Behind this hatch lie the robot's electronics. The skirt is a cone: its leather face has a radius of 287 mm at the floor and leans in by 8°. Heights are from the floor, angles from the middle of the back.

- The plastic skin lies 6 under the leather's face. Its opening is ±20° wide and ends at 512. Leather and padding are cut away to ±26° and 525.
- Four M4 rivet nuts sit in the skin at ±22.75°, heights 375 and 490; their flanges are 0.8 high.
- The battery hatch ends below, at 349.5.
- Three switches, 44 apart and up to Ø36, are centred at 349 and must stay in reach.
- Two laser sensors look out at ±17°. Their beams cross the skirt at 462, falling 35° from plumb, and are 24 high by 8.4 wide.

Warm air has to get out. Nothing may stand proud of the leather. 12 a year.

Aluminium sheet, 1.5 mm, is cut flat by laser and rolled to the cone, so every opening comes from one cut. The hatch spans ±25.5° and 350.5 to 522, and laps the opening at the sides and the top.

Its face lies 3.6 under the leather's. M4 button heads are 2.2 high and stay 1.4 below the surface. The back then lies 0.9 above the skin, clear of the rivet nuts' flanges. The Ø5.5 holes leave 0.75 round each screw for the bend's scatter.

At the foot a notch of ±16°, up to 378, frees the switches. The beams meet the sheet at a slant and mark it over about 53 in height, so their slots are 67 high and 3° wide, about 11 mm. Six vents of 1°, about 4 mm, stand between the slots.

CAD program (CadQuery, mm):

```python
"""Service hatch."""

import math
import cadquery as cq

SIDES = (1, -1)  # left, right
CLEAR = {3: 3.4, 4: 4.5, 5: 5.5, 6: 6.6, 8: 9}  # ISO 273 clearance holes
SKIRT_R = 287
SKIRT_LEAN = 8
SKIN_BOTTOM = 68
HATCH_Z, HATCH_HALF, HATCH_DEPTH, HATCH_T = (SKIN_BOTTOM, 522), 25.5, 3.6, 1.5
HATCH_SCREWS = [(180 + side * 22.75, z) for side in SIDES for z in (110, 325, 375, 490)]
HATCH_WINDOW, HATCH_SEAM = (322, 378, 16), 350  # the switches show between the two hatches: from, to, half angle
VENT_Z, VENT_L, VENT_ANGLES = (150, 448), 45, (-12.5, -7.5, -2.5, 2.5, 7.5, 12.5)
BEAM_SLOT = (430, 497, 1.5)  # in the service hatch, for the rear floor sensors: from, to, half angle
REAR_FLOOR_ANGLE = 17


def sin(degrees):
    return math.sin(math.radians(degrees))


def cos(degrees):
    return math.cos(math.radians(degrees))


def tan(degrees):
    return math.tan(math.radians(degrees))


def skirt_point(z, depth=0.0):
    """(radius, height) at a depth under the leather's face at height z."""
    return (SKIRT_R - z * tan(SKIRT_LEAN) - depth * cos(SKIRT_LEAN), z - depth * sin(SKIRT_LEAN))


def turned(body, angle):
    """The body turned about the vertical axis."""
    return body.rotate((0, 0, 0), (0, 0, 1), angle)


def on_skirt(angle, z, depth):
    """A plane on the skirt with Z along its outward normal and Y up its slope; angle counts from the front, so the back is at 180."""
    r, height = skirt_point(z, depth)
    return cq.Plane(
        origin=(r * sin(angle), -r * cos(angle), height),
        xDir=(cos(angle), sin(angle), 0),
        normal=(cos(SKIRT_LEAN) * sin(angle), -cos(SKIRT_LEAN) * cos(angle), sin(SKIRT_LEAN)),
    )


def skirt_layer(z0, z1, outer, inner, half):
    """A conical layer with square edges, half degrees to each side of the back."""
    layer = (
        cq.Workplane("XZ")
        .polyline([skirt_point(z0, inner), skirt_point(z0, outer), skirt_point(z1, outer), skirt_point(z1, inner)])
        .close()
        .revolve(2 * half, (0, 0, 0), (0, 1, 0))
    )
    return turned(layer, 90 - half)


def hatch(z0, z1, vent_z):
    vent = skirt_layer(vent_z, vent_z + VENT_L, -10, 20, 0.5)
    door = skirt_layer(z0, z1, HATCH_DEPTH, HATCH_DEPTH + HATCH_T, HATCH_HALF)
    door = door.cut(skirt_layer(*HATCH_WINDOW[:2], -10, 20, HATCH_WINDOW[2]))
    for angle in VENT_ANGLES:
        door = door.cut(turned(vent, angle))
    for angle, z in HATCH_SCREWS:
        if z0 < z < z1:
            door = door.cut(
                cq.Workplane(on_skirt(angle, z, HATCH_DEPTH)).circle(CLEAR[4] / 2 + 0.5).extrude(5, both=True)
            )
    return door


door = hatch(HATCH_SEAM + 0.5, HATCH_Z[1], VENT_Z[1])
slot = skirt_layer(*BEAM_SLOT[:2], -10, 20, BEAM_SLOT[2])
for side in SIDES:
    door = door.cut(turned(slot, side * REAR_FLOOR_ANGLE))

result = door
```
